At the lower front of a rover's hull, on the right, the frame's corner is still bare. Please design its cover. It keeps stones and spray off the seam there, and must come off with hand tools.

Datum: x rearward from the box front, z up from the ground. The frame's side face is 278 mm from the middle plane, its front face at x = -88. Cover both from z = 241 upward. The side has an M8 thread at (-70, 251) and an M4 at (-74, 272).

Above lies the side panel, 2 mm thick, whose lower edge runs from (-86, 287) to (-16, 256). Behind is the track plate, with its front edge at x = -14. On the front, the door's edge is 250 mm from the middle.

It carries no load but knocks. We build five rovers a year.

The cover goes round a corner and continues a 2 mm panel, so it is the same thickness of sheet, in S235 against stones. It is laser-cut, bent once and powder coated.

The side face is a small trapezium. Its upper edge runs parallel to the side panel's, 1 mm below it, and its rear edge stops at x = -16, 2 mm from the track plate. The front flange is 28 mm wide, so it ends 252 mm from the middle and leaves the door 2 mm.

One 9 mm hole and one 4.5 mm hole fit the threads in the frame. Two fixings are enough for a piece 74 mm long, and they keep it from turning. It is bedded in sealant. The piece is small enough to tumble, which takes the burr off all its edges.

The part in build123d (millimetres):

```python
"""Right nose corner.

x is the brief's x and y is the brief's z, up from the ground.
z runs inward from the outer side face, which lies 280 from the middle plane.
"""

import math
from functools import cache
from build123d import *

CLEAR = {3: 3.4, 4: 4.5, 5: 5.5, 6: 6.6, 8: 9, 10: 11, 12: 13}
SHEET = 2
BEND = 2 * SHEET
NOSE_X = -90
SILL_Z = 241
FLANGE_W = 28
CORNER_Z, CORNER_X, CORNER_LOW_Z = 287, -16, 256
CORNER_BOLT = (-70, 251)
CORNER_SCREW = (-74, 272)


def tan(angle):
    return math.tan(math.radians(angle))


def setback(angle, t=SHEET):
    """From the sharp outside corner of a bend to the start of its radius."""
    return 2 * t * tan(angle / 2)


def outline(*points, mode=Mode.ADD):
    """A polygon in the open sketch; a third number rounds that corner."""
    with BuildSketch() as shape:
        with BuildLine():
            Polyline(*[p[:2] for p in points], close=True)
        make_face()
        for x, y, radius in (p for p in points if len(p) == 3):
            fillet(shape.vertices().sort_by_distance((x, y, 0))[0], radius)
    face = shape.face()
    add(face if face.normal_at().Z > 0 else -face, mode=mode)


def rectangle(xs, ys, radius=0, mode=Mode.ADD):
    with Locations((sum(xs) / 2, sum(ys) / 2)):
        size = abs(xs[1] - xs[0]), abs(ys[1] - ys[0])
        RectangleRounded(*size, radius, mode=mode) if radius else Rectangle(*size, mode=mode)


def holes(diameter, points):
    with Locations(*points):
        Circle(diameter / 2, mode=Mode.SUBTRACT)


def fold(plane, a, b, angle, t=SHEET):
    """Bends the sheet on plane along its edge a to b, which has the metal on its right.
    Gives the flange's plane: its origin is the middle of the sharp corner, y runs away from the bend."""
    a, b = (plane.from_local_coords((*p, 0)) for p in (a, b))
    edge = Plane((a + b) / 2, x_dir=b - a, z_dir=plane.z_dir)
    way = math.copysign(1, angle)
    axis = Axis(edge.origin + edge.z_dir * (2 * t if angle > 0 else -t), edge.x_dir * way)
    with BuildSketch(Plane(edge.origin + edge.z_dir * t / 2, x_dir=edge.x_dir, z_dir=edge.y_dir)) as section:
        Rectangle((b - a).length, t)
    revolve(section.sketch, axis, abs(angle))
    arm, out, normal = (v.rotate(axis, abs(angle)) for v in (edge.origin - axis.position, edge.y_dir, edge.z_dir))
    return Plane(axis.position + arm - out * setback(abs(angle), t), x_dir=edge.x_dir, z_dir=normal)


def flange(plane, a, b, angle, length, t=SHEET, pierced=()):
    """A plain flange, length over the outside of its bend; pierced lists (diameter, points)."""
    leaf, half = fold(plane, a, b, angle, t), math.dist(a, b) / 2
    with BuildSketch(leaf) as shape:
        rectangle((-half, half), (setback(abs(angle), t), length))
        for diameter, points in pierced:
            holes(diameter, points)
    extrude(shape.sketch, amount=t, dir=leaf.z_dir)
    return leaf


@cache
def make_right_nose_corner():
    front, top = NOSE_X + BEND, CORNER_Z - 1
    with BuildPart() as corner:
        with BuildSketch():
            outline((front, SILL_Z), (CORNER_X, SILL_Z, 2), (CORNER_X, CORNER_LOW_Z - 1, 2), (front, top))
            holes(CLEAR[8], [CORNER_BOLT])
            holes(CLEAR[4], [CORNER_SCREW])
        extrude(amount=SHEET)
        flange(Plane.XY, (front, SILL_Z), (front, top), 90, FLANGE_W)
    return corner.part


result = make_right_nose_corner()
```
